Where a robot's 14 mm torch cable enters the elbow, it must be kept off parts that spin round it at up to 2,500 rpm. Measured inward from the elbow cover's outer face, the neighbours are a 28.1 mm hole in the cover with six M4 threads on a 44 mm circle, a pulley and reducer shaft with a 29 mm bore from 60 to 120 mm, and the forearm's shaft with a 28.5 mm bore from 122 mm on. The forearm's shaft turns only ±190° and may steady the far end. The cable slides and twists as the arm moves, and users may fit thicker ones. 2,000 robots a year take one each.

The cable rubs here all its life, so I choose acetal, which is slippery and needs no grease. Turning it from rod gives a parallel bore; a moulded one this long would need draft, and there's no radial room to give away.

The outside is 28 mm, which leaves 0.5 mm all round inside the spinning bores. A 1.5 mm wall then gives the cable 25 mm. At 130 mm the tube reaches about 8 mm into the forearm's shaft, whose 28.5 mm bore steadies the nose. The nose is chamfered to find its way in.

A 56 × 4 mm flange takes the six screws from outside, so once the wire feeder is off, the tube can be drawn out without opening the cover. Its mouth flares from 30 to 25 mm to lead the cable in without a sharp edge. At the nose a square edge would chafe the cable as it slides and twists, so the bore ends in a 1 mm radius. That takes up the whole 1 mm between the bore and the outer chamfer, and leaves the chamfer as it is.

The part in build123d (millimetres):

```python
"""Guide tube. The cover's outer face is z = 0, and the tube runs inward along -z."""

import math
from typing import NamedTuple
from build123d import *

CENTRE = (0, 0)
LEAD_IN = 0.5


def polar(radius, angle, centre=CENTRE):
    return centre[0] + radius * math.cos(math.radians(angle)), centre[1] + radius * math.sin(math.radians(angle))


def ring(d, count, start=0.0, centre=CENTRE):
    return [polar(d / 2, start + 360 * k / count, centre) for k in range(count)]


def on_z(z, out, points=(CENTRE,)):
    return [Plane((x, y, z), (1, 0, 0), (0, 0, out)).location for x, y in points]


def rim(corners, inset=0.0):
    """A closed line through corners (x, y, radius), anticlockwise, moved inward by inset."""
    points, turns, edges = [Vector(c[0], c[1]) for c in corners], [], []
    for k, corner in enumerate(corners):
        a, b = (points[k] - points[k - 1]).normalized(), (points[(k + 1) % len(points)] - points[k]).normalized()
        angle = math.atan2(a.cross(b).Z, a.dot(b))
        inward = Vector(-a.Y - b.Y, a.X + b.X).normalized()
        tip = points[k] + inward * (inset / math.cos(angle / 2))
        radius = max(corner[2] - math.copysign(1, angle) * inset, 1) if len(corner) > 2 else 0
        run, rise = radius * abs(math.tan(angle / 2)), math.copysign(radius / math.cos(angle / 2) - radius, angle)
        turns.append((tip - a * run, tip + inward * rise, tip + b * run))
    for k, (start, middle, end) in enumerate(turns):
        if (start - turns[k - 1][2]).length > 1e-6:
            edges.append(Edge.make_line(turns[k - 1][2], start))
        if (end - start).length > 1e-6:
            edges.append(Edge.make_three_point_arc(start, middle, end))
    return Wire(edges)


def half_section(*corners):
    """The section (r, z) of a round piece, to be revolved about z."""
    return Plane.XZ * Face(rim(corners))


class Holes(NamedTuple):
    """Like holes. kind: drilled, reamed, milled (flat floor), bored (a fit, with a lead-in), tapped (blind) or threaded (through)."""
    places: list
    d: float
    depth: float
    kind: str = "drilled"
    above: float = 0  # metal that is cleared over the mouth


PITCH = {3: 0.5, 4: 0.7, 5: 0.8, 6: 1, 8: 1.25, 10: 1.5, 12: 1.5, 14: 2, 42: 3}
TAP_DRILL = {3: 2.5, 4: 3.3, 5: 4.2, 6: 5, 8: 6.8, 10: 8.5, 12: 10.5, 14: 12}
TAP_RUN_OUT = 2.5  # pitches of drilled hole under a blind thread


def bore_out(cuts):
    """Takes the holes out of the piece that is being built."""
    for holes in cuts.values():
        r, depth, top = holes.d / 2, holes.depth, holes.above
        wall = [(r, -depth), (r, top)]
        if holes.kind == "tapped":
            core = TAP_DRILL[holes.d] / 2
            wall = [(core, -depth - TAP_RUN_OUT * PITCH[holes.d]), (core, -depth)] + wall
        if holes.kind == "bored":
            wall = [(r, -depth), (r, -LEAD_IN), (r + LEAD_IN + 0.5, 0.5)]
        tool = Solid.revolve(half_section((0, wall[0][1]), *wall, (0, wall[-1][1])), 360, Axis.Z)
        add([tool.moved(place) for place in holes.places], mode=Mode.SUBTRACT)


GUIDE_TUBE, GUIDE_FLANGE, GUIDE_SCREWS = (25, 28, 130), (56, 4), ring(44, 6, 30)
GUIDE_TUBE_CUTS = {"screw holes": Holes(on_z(GUIDE_FLANGE[1], 1, GUIDE_SCREWS), 4.5, GUIDE_FLANGE[1] + 1)}


def guide_tube_section():
    (bore, outside, length), (flange, thick) = GUIDE_TUBE, GUIDE_FLANGE
    return {"outside": [(outside / 2 - LEAD_IN, -length), (outside / 2, LEAD_IN - length), (outside / 2, 0), (flange / 2, 0), (flange / 2, thick)],
            "mouth": [(bore / 2 + 2.5, thick), (bore / 2 + 1, thick - 1.5), (bore / 2, 0)], "bore": [(bore / 2, -length, 1)]}  # rounded at the nose, where the cable slides out


section = guide_tube_section()
cuts = GUIDE_TUBE_CUTS

with BuildPart() as piece:
    revolve(half_section(*[corner for stretch in section.values() for corner in stretch]))
    bore_out(cuts or {})

result = piece.part
```
